A survey drone's electronics stand on a flat plate under a lift-off cover. Spray rises through the gap between the plate's edge and the cover. We need a seal for that gap, 100 a year.

- The plate is eight-sided: 226 mm wide and 576 mm long, with four diagonal edges 264.3 mm from its centre, square to lines at 55 degrees from the cross axis. Its corners have 6 mm radii.
- Level with the plate's top, the cover's inner face stands 1.5 mm outside the edge. From there it leans inward at 28 degrees from upright.
- Twelve screw heads, 7.6 mm across, have their centres 7 mm inside the edge.
- The cover comes down from above and is often removed. The seal must stay on the plate and must not hold the cover up.
- Outdoor use, rain and dust.

The seal must close a wedge-shaped gap, and yield easily each time the cover comes down. Soft foam does that. I cut it by laser from 6 mm sheet as one closed ring, so there is no joint to leak, and glue it to the plate.

The outer edge stands 0.5 mm outside the plate. At 6 mm height the cover has come in by 6 x tan 28° = 3.2 mm, to about 1.7 mm inside the plate's edge. It therefore squeezes the ring's upper edge by about 2.2 mm, while the foot stays free.

The screw heads limit the width. They begin 7 - 3.8 = 3.2 mm inside the plate's edge. A ring 3.5 mm wide ends 3.0 mm inside, which leaves 0.2 mm. The corners have radii of 8 mm outside and 5 mm inside.

The model, in OpenSCAD:

```openscad
// Canopy gasket.

$fn = 96;

CORNER_ROTOR = [336, 627];
CORNER_ANGLE = 55;  // corner arms, from the cross axis
ARM_REACH = 410;  // hinge face to rotor axis
DECK_INSET = 7.5;  // inside the canopy's rim
CANOPY_HALF_W = 120.5;  // at the rim
CANOPY_HALF_L = 295.5;
CANOPY_GAP = 24.5;  // rim to hinge face, at every arm
CANOPY_GASKET = [3.5, 6];  // width, height; the cover's leaning face squeezes its upper edge
GASKET_INSET = DECK_INSET - 0.5;

eps = 0.01;

// The body's eight-sided plan, this far inside the canopy's rim.
module body_outline(inset, corner_r) {
    a = CORNER_ANGLE;
    reach = CORNER_ROTOR[0] * cos(a) + CORNER_ROTOR[1] * sin(a) - ARM_REACH - CANOPY_GAP - inset;
    w = CANOPY_HALF_W - inset;
    l = CANOPY_HALF_L - inset;
    x = (reach - l * sin(a)) / cos(a);
    y = (reach - w * cos(a)) / sin(a);
    offset(r = corner_r)
        offset(delta = -corner_r)
            polygon([
                [w, y], [x, l], [-x, l], [-w, y],
                [-w, -y], [-x, -l], [x, -l], [w, -y]
            ]);
}

// Stops spray that rises between the plate's edge and the cover; z = 0 is the plate's top.
module canopy_gasket() {
    difference() {
        linear_extrude(height = CANOPY_GASKET[1])
            body_outline(GASKET_INSET, 8);
        translate([0, 0, -eps])
            linear_extrude(height = CANOPY_GASKET[1] + 2 * eps)
                body_outline(GASKET_INSET + CANOPY_GASKET[0], 5);
    }
}

canopy_gasket();
```
